This part closes an 80 mm square aluminium motor body, carries the rear bearing and houses the encoder; 50,000 a year, IP67, about 100 °C. From the axis and the joint, rearwards positive, it meets: body bore 74.2 H7, sealed by an O-ring 72 × 1, with M4 threads at (35.6, 21.5) and quarter turns; potting that leaves a 48.2 mm bore free, fills the body round it up to −6.5, and stands to −4 in the power leads' window and from the bore out to 69.2 mm across; a ball bearing 32 × 9, free to slide, with an O-ring 32 × 1.5 round it, from −9.9 to −0.9, loaded with 187 N, and a 178 N spring 2.4 mm high behind it; the shaft's encoder hub, a 12 mm hexagon; an encoder carrier with a 19.85 mm pilot, its steel shield, 58 mm across, seated at +4, M3 screws at (0, ±22); an M3 earth screw at radius 27.6, 128°, which draws the motor's earth lug against bare metal at −1.1, from where the joint, also bare, carries the earth on to the body; a 1 mm cover at +13.6, M2.5 screws at (34.8, 11.9) and quarter turns, O-ring 66 × 1.5. The encoder socket sits on the side y = 40, centred at x = 21, +6.8, with M2 screws 17.6 apart and M1.6 plug screws on 8 × 16.7. Power leads enter from −10.5 to −3.6, within 7.5 mm of the +y axis.

So many seats in one piece, at 50,000 a year, call for a die casting in A380, with the fits turned afterwards. A 74.18 mm spigot centres it in the body. It has 3 mm of plain land, then a groove for an O-ring, and a notch where the power leads pass.

The bearing seat is 32.02 mm, so the outer ring can slide under the spring. A groove in the seat takes an O-ring that stops it creeping. A 2.5 mm web behind the spring parts bearing from encoder. Its 20 mm hole lets the shaft's hub through and centres the encoder carrier.

The M4 heads bear 7.1 mm behind the joint, in open corner recesses, so they stay inside the square and a 16 mm screw is long enough. The earth screw's head is sunk 2.9 mm, under the shield. A rim 1.1 mm wide surrounds the cover. Pockets in the thick ears and sides keep the casting's walls more even, and the outside has 1° of draft, apart from the encoder socket's flat seat.

CAD program (CadQuery, mm):

```python
"""Rear bracket. z runs rearwards from the motor's mounting face, so the joint with the body lies at z = 73."""

import math
import cadquery as cq

FRAME = 80
HALF = FRAME / 2
HOUSING_L = 73
FLAT, EDGE_R, ROOT_R, CHANNEL_DRAFT = 26.1, 3, 6.5, 1.5  # half a flat, and the corner channels between the flats
LEAD = 0.5  # lead-in of bores and spigots
CORE_DRAFT = 2
CORE_END_R = 0.6
MOUTH_D = 74.2
WINDOW_W = 15
WINDOW_Z = (62.5, 69.4)
BRACKET_END, BRACKET_DRAFT = 87.6, 1
BRACKET_SCREW, RECESS_Z = (35.6, 21.5), 80.1
RECESS_WALL, RECESS_FLOOR, RECESS_R, RECESS_EDGE_R = 17.4, 31.5, 4, 2
PAD_X, PAD_R, PAD_R_DEEP = (10, 31.8), 2.5, 12  # seat of the encoder socket, and its round front corner
RIM = 1.1
RIM_EDGE = 0.3
RECESS_EDGE = 0.4
COVER_T = 1
COVER_Z = BRACKET_END - COVER_T
COVER_SCREW = (34.8, 11.9)
SPIGOT_PLAY = 0.02
SPIGOT_D, SPIGOT_BORE, SPIGOT_Z = MOUTH_D - SPIGOT_PLAY, 70.2, 66.8  # H7/h6, with 3 of plain land between its lead-in and the groove
NOTCH_W = WINDOW_W + 2  # where the spigot passes the window
BODY_GROOVE_Z = (70.3, 71.7)
BODY_GROOVE_D = 72.65
WEB_Z = (74.5, 77)
REAR_BEARING, REAR_BEARING_Z = (15, 32, 9), 63.1  # 6002: bore, outside, width
REAR_SEAT_D = REAR_BEARING[1] + 0.02  # G6: the bearing slides, and an O-ring keeps it from creeping round
CREEP_GROOVE_D = 34.5
CREEP_GROOVE_W = 2
CREEP_Z = REAR_BEARING_Z + REAR_BEARING[2] / 2
REAR_BOSS_D, REAR_BOSS_Z, HUB_HOLE_D = 38.4, REAR_BEARING_Z - LEAD, 20
CHAMBER_D = 63.5
EAR_POCKET, EAR_POCKET_DEEP = [(37.5, -9, 1.2), (27.5, -23.7, 1.2), (37.5, -23.7, 1.5)], 10
EAR_POCKET_ANGLES = (0, 180, 270)  # the fourth ear holds the wires' slot
SIDE_POCKET, SIDE_POCKET_X, SIDE_POCKET_DEEP = (17.5, 2.2), 37, 7.5
COVER_RING, COVER_GROOVE_W, COVER_GROOVE_DEEP = (66, 1.5), 2, 1.15
WIRE_SLOT, WIRE_SLOT_Z, WIRE_SLOT_END = (9.2, 6), 80.1, 17.5
CARRIER_CIRCLE, CARRIER_ANGLES, CARRIER_BOSS_Z, SCREW_BOSS_D = 44, (90, 270), 70.8, 7
EARTH_R, EARTH_ANGLE, EARTH_Z, EARTH_BOSS_D = 27.6, 128, 71.9, 10.5
EARTH_SEAT_Z, EARTH_SEAT_D = 74.1, 6.5  # the earth screw's head lies sunk under the shield
FORK_ROWS = (28.6, 32.4)
SIGNAL_X, SIGNAL_Z = 21, 79.8
SIGNAL_SCREW = 8.8
PLUG_HOLES = (8, 16.7)
DRILL_POINT = 140
CLEAR = {2: 2.2, 2.5: 2.9, 3: 3.4, 4: 4.5}
PITCH = {1.6: 0.35, 2: 0.4, 2.5: 0.45, 3: 0.5, 4: 0.7, 5: 0.8}
COVER_TAP = (2.5, 6.8, 7.8)
SIGNAL_TAP = (2, 5.4, 6.4)
PLUG_TAP = (1.6, 3.2, 4)


def tan(degrees):
    return math.tan(math.radians(degrees))


def turned(point, degrees):
    c, s = math.cos(math.radians(degrees)), math.sin(math.radians(degrees))
    return (point[0] * c - point[1] * s, point[0] * s + point[1] * c, *point[2:])


def pinwheel(point):
    return [turned(point, 90 * k) for k in range(4)]


def on_circle(d, angles):
    return [turned((d / 2, 0), a) for a in angles]


CARRIER_SCREWS = on_circle(CARRIER_CIRCLE, CARRIER_ANGLES)
BRACKET_SCREWS = pinwheel(BRACKET_SCREW)
COVER_SCREWS = pinwheel(COVER_SCREW)
EARTH = turned((EARTH_R, 0), EARTH_ANGLE)
SIGNAL_SCREWS = [(0, j * SIGNAL_SCREW) for j in (-1, 1)]
PLUG_SCREWS = [(i * PLUG_HOLES[0] / 2, j * PLUG_HOLES[1] / 2) for i in (-1, 1) for j in (-1, 1)]  # the encoder cable's own
SIGNAL_FACE = cq.Plane(origin=(SIGNAL_X, HALF, SIGNAL_Z), xDir=(0, 0, 1), normal=(0, 1, 0))


def level(z):
    return cq.Workplane("XY", origin=(0, 0, z))


def rounded(before, corner, after):
    """Start, middle, end and centre of the arc that rounds a corner (x, y, radius)."""
    at = cq.Vector(*corner[:2])
    u, v = ((cq.Vector(*p[:2]) - at).normalized() for p in (before, after))
    half, middle = u.getAngle(v) / 2, (u + v).normalized()
    leg, centre = corner[2] / math.tan(half), at + middle * (corner[2] / math.sin(half))
    return at + u * leg, centre - middle * corner[2], at + v * leg, centre


def joined(turns):
    """A closed wire of corners and arcs (start, middle, end), with lines between them."""
    edges = []
    for before, turn in zip(turns[-1:] + turns, turns):
        if (turn[0] - before[-1]).Length > 1e-6:
            edges.append(cq.Edge.makeLine(before[-1], turn[0]))
        if len(turn) > 1:
            edges.append(cq.Edge.makeThreePointArc(*turn))
    return cq.Wire.assembleEdges(edges)


def figure(corners):
    """A polygon; a third number rounds that corner."""
    return joined([rounded(corners[k - 1], c, corners[(k + 1) % len(corners)])[:3] if len(c) > 2 else (cq.Vector(*c),)
                   for k, c in enumerate(corners)])


def drafted(outline, z0, z1, edge):
    """A prism from z0 to z1 whose walls lean in by the bracket's draft, with its upper edges chamfered."""
    lean, top = math.radians(BRACKET_DRAFT), (z1 - z0) * tan(BRACKET_DRAFT)
    sections = [(0, z0), (top - edge * math.sin(lean), z1 - edge * math.cos(lean)), (top + edge, z1)]
    return cq.Solid.makeLoft([outline(inset).translate(cq.Vector(0, 0, z)) for inset, z in sections], True)


def lathe(corners):
    """A half section (radius, z), revolved about z."""
    section = figure(corners).rotate(cq.Vector(0, 0, 0), cq.Vector(1, 0, 0), 90)
    return cq.Solid.revolve(section, [], 360, cq.Vector(0, 0, 0), cq.Vector(0, 0, 1))


def tapped(d, thread, drilled, point=DRILL_POINT):
    """The room of a blind thread, from z = 0 down."""
    core = (d - PITCH[d]) / 2
    return lathe([(0, 0), (d / 2, 0), (d / 2, -thread), (core, -thread), (core, -drilled), (0, -drilled - core * tan(90 - point / 2))])


def channel(inset):
    """The three corners of a corner channel; inset moves its walls and the flats in."""
    lean, side = tan(CHANNEL_DRAFT), HALF - inset
    flat = FLAT - inset * math.hypot(1, lean) + inset * lean
    root = (flat + side * lean) / (1 + lean)
    return [(side, flat, EDGE_R - inset), (root, root, ROOT_R + inset), (flat, side, EDGE_R - inset)]


def body_outline(inset=0.0):
    """The square with its four corner channels."""
    return figure([turned(c, 90 * k) for k in range(4) for c in channel(inset)])


def rear_outline(inset):
    """The body's outline less the four recesses of the bracket's screws."""
    side, wall, floor = HALF - inset, RECESS_WALL - inset, RECESS_FLOOR - inset
    edge_r = RECESS_EDGE_R - inset
    before, root, after = channel(inset)
    _, _, end, centre = rounded(before, root, after)
    # the edge between the recess's floor and the round root of the channel
    at = cq.Vector(floor - edge_r, centre.y - math.sqrt((root[2] + edge_r) ** 2 - (floor - edge_r - centre.x) ** 2))
    start, touch = cq.Vector(floor, at.y), at + (centre - at).normalized() * edge_r
    quarter = [
        rounded((side, 0), (side, wall, edge_r), (floor, wall))[:3],
        rounded((side, wall), (floor, wall, RECESS_R + inset), (floor, side))[:3],
        (start, at + (start + touch - at * 2).normalized() * edge_r, touch),
        (touch, centre + (touch + end - centre * 2).normalized() * root[2], end),
        rounded(root, after, (0, side))[:3],
    ]
    return joined([[cq.Vector(*turned(p.toTuple(), 90 * k)) for p in turn] for k in range(4) for turn in quarter])


def spigot_notch():
    return (
        cq.Workplane("XY", origin=(0, (FORK_ROWS[0] + HALF) / 2, SPIGOT_Z))
        .rect(NOTCH_W, HALF - FORK_ROWS[0])
        .extrude(WINDOW_Z[1] - SPIGOT_Z, taper=2 * CORE_DRAFT)
        .edges(">Z")
        .fillet(CORE_END_R)
    )


def bracket_body():
    """The bracket before it is drilled."""
    seat, lean = REAR_SEAT_D / 2, tan(BRACKET_DRAFT)
    pad = (
        cq.Workplane("XY", origin=(sum(PAD_X) / 2, (FLAT + HALF) / 2, HOUSING_L))
        .rect(PAD_X[1] - PAD_X[0], HALF - FLAT + 2)
        .extrude(COVER_Z - HOUSING_L, taper=BRACKET_DRAFT)
        .cut(cq.Workplane("XY", origin=(0, HALF, HOUSING_L - 1)).box(FRAME, HALF, HALF, centered=(True, False, False)))
    )
    bracket = (
        cq.Workplane(obj=drafted(body_outline, HOUSING_L, RECESS_Z, RECESS_EDGE))
        .union(drafted(rear_outline, HOUSING_L, BRACKET_END, RIM_EDGE))
        .union(pad)
    )
    cover = rear_outline(RIM + (BRACKET_END - HOUSING_L) * lean).translate(cq.Vector(0, 0, COVER_Z))
    bracket = bracket.cut(cq.Solid.extrudeLinear(cover, [], cq.Vector(0, 0, COVER_T)))

    ear = figure(EAR_POCKET).translate(cq.Vector(0, 0, COVER_Z))
    ear_pocket = (
        cq.Workplane(obj=cq.Solid.extrudeLinear(ear, [], cq.Vector(0, 0, -EAR_POCKET_DEEP), CORE_DRAFT))
        .edges("<Z")
        .fillet(CORE_END_R)
    )
    for angle in EAR_POCKET_ANGLES:
        bracket = bracket.cut(ear_pocket.rotate((0, 0, 0), (0, 0, 1), angle))
    bracket = bracket.cut(
        level(COVER_Z).polarArray(SIDE_POCKET_X, 0, 360, 4).slot2D(*SIDE_POCKET, 90).extrude(-SIDE_POCKET_DEEP, taper=CORE_DRAFT)
    )

    bracket = bracket.union(lathe([  # spigot, with the groove of the body's O-ring
        (0, SPIGOT_Z), (SPIGOT_D / 2 - LEAD, SPIGOT_Z), (SPIGOT_D / 2, SPIGOT_Z + LEAD), (SPIGOT_D / 2, BODY_GROOVE_Z[0]),
        (BODY_GROOVE_D / 2, BODY_GROOVE_Z[0]), (BODY_GROOVE_D / 2, BODY_GROOVE_Z[1]), (SPIGOT_D / 2, BODY_GROOVE_Z[1]),
        (SPIGOT_D / 2, HOUSING_L), (0, HOUSING_L)]))
    bracket = bracket.union(level(REAR_BOSS_Z).circle(HALF / 2).extrude(SPIGOT_Z - REAR_BOSS_Z))
    bracket = bracket.cut(lathe([  # room for the potting and the earth lug, round the bearing's boss
        (REAR_BOSS_D / 2, REAR_BOSS_Z), (REAR_BOSS_D / 2 + (WEB_Z[0] - REAR_BOSS_Z) * tan(CORE_DRAFT), WEB_Z[0], 1.2),
        (SPIGOT_BORE / 2 - (WEB_Z[0] - SPIGOT_Z) * tan(2 * CORE_DRAFT), WEB_Z[0], 1.2), (SPIGOT_BORE / 2, SPIGOT_Z),
        (SPIGOT_BORE / 2, REAR_BOSS_Z)]))
    bracket = bracket.cut(spigot_notch())
    bracket = bracket.union(
        level(CARRIER_BOSS_Z)
        .pushPoints([(x * 0.9, y * 0.9) for x, y in CARRIER_SCREWS])
        .slot2D(0.1 * CARRIER_CIRCLE + SCREW_BOSS_D, SCREW_BOSS_D, 90)
        .extrude(WEB_Z[0] + LEAD - CARRIER_BOSS_Z, taper=-2 * CORE_DRAFT)
    )
    bracket = bracket.union(
        level(EARTH_Z)
        .pushPoints([EARTH])
        .circle(EARTH_BOSS_D / 2)
        .extrude(WEB_Z[0] + LEAD - EARTH_Z, taper=-2 * CORE_DRAFT)
    )
    return bracket.cut(lathe([  # bearing seat, way for the hub, encoder chamber
        (0, REAR_BOSS_Z), (seat + LEAD, REAR_BOSS_Z), (seat, REAR_BOSS_Z + LEAD), (seat, WEB_Z[0]), (HUB_HOLE_D / 2, WEB_Z[0]),
        (HUB_HOLE_D / 2, WEB_Z[1]), (CHAMBER_D / 2, WEB_Z[1], 0.8), (CHAMBER_D / 2, COVER_Z), (0, COVER_Z)]))


bracket = bracket_body()
bracket = bracket.cut(
    level(COVER_Z)
    .circle((sum(COVER_RING) + COVER_GROOVE_W) / 2)
    .circle((sum(COVER_RING) - COVER_GROOVE_W) / 2)
    .extrude(-COVER_GROOVE_DEEP)
)
bracket = bracket.cut(level(HOUSING_L).pushPoints(BRACKET_SCREWS).circle(CLEAR[4] / 2).extrude(RECESS_Z - HOUSING_L))
for plane, places, sizes in (
    (level(COVER_Z).plane, COVER_SCREWS, COVER_TAP),
    (SIGNAL_FACE, SIGNAL_SCREWS, SIGNAL_TAP),
    (SIGNAL_FACE, PLUG_SCREWS, PLUG_TAP),
):
    for x, y in places:
        bracket = bracket.cut(tapped(*sizes).moved(cq.Location(plane) * cq.Location(cq.Vector(x, y, 0))))
bracket = (
    bracket.copyWorkplane(level(WEB_Z[1]))
    .pushPoints(CARRIER_SCREWS)
    .hole(3, WEB_Z[1] - CARRIER_BOSS_Z)
    .pushPoints([EARTH])
    .cboreHole(CLEAR[3], EARTH_SEAT_D, WEB_Z[1] - EARTH_SEAT_Z, WEB_Z[1] - EARTH_Z)
)
bracket = bracket.cut(level(CREEP_Z).circle(CREEP_GROOVE_D / 2).extrude(CREEP_GROOVE_W / 2, both=True))
bracket = bracket.cut(
    cq.Workplane(SIGNAL_FACE).center(WIRE_SLOT_Z - SIGNAL_Z, 0).slot2D(*WIRE_SLOT, 90).extrude(WIRE_SLOT_END - HALF)
)
x, z = PAD_X[1] - SIGNAL_X, HOUSING_L - SIGNAL_Z
bracket = bracket.cut(
    cq.Workplane(SIGNAL_FACE)
    .center(z, x)
    .rect(2 * PAD_R, 2 * PAD_R)
    .extrude(-PAD_R_DEEP)
    .cut(cq.Workplane(SIGNAL_FACE).center(z + PAD_R, x - PAD_R).circle(PAD_R).extrude(-PAD_R_DEEP))
)

result = bracket
```
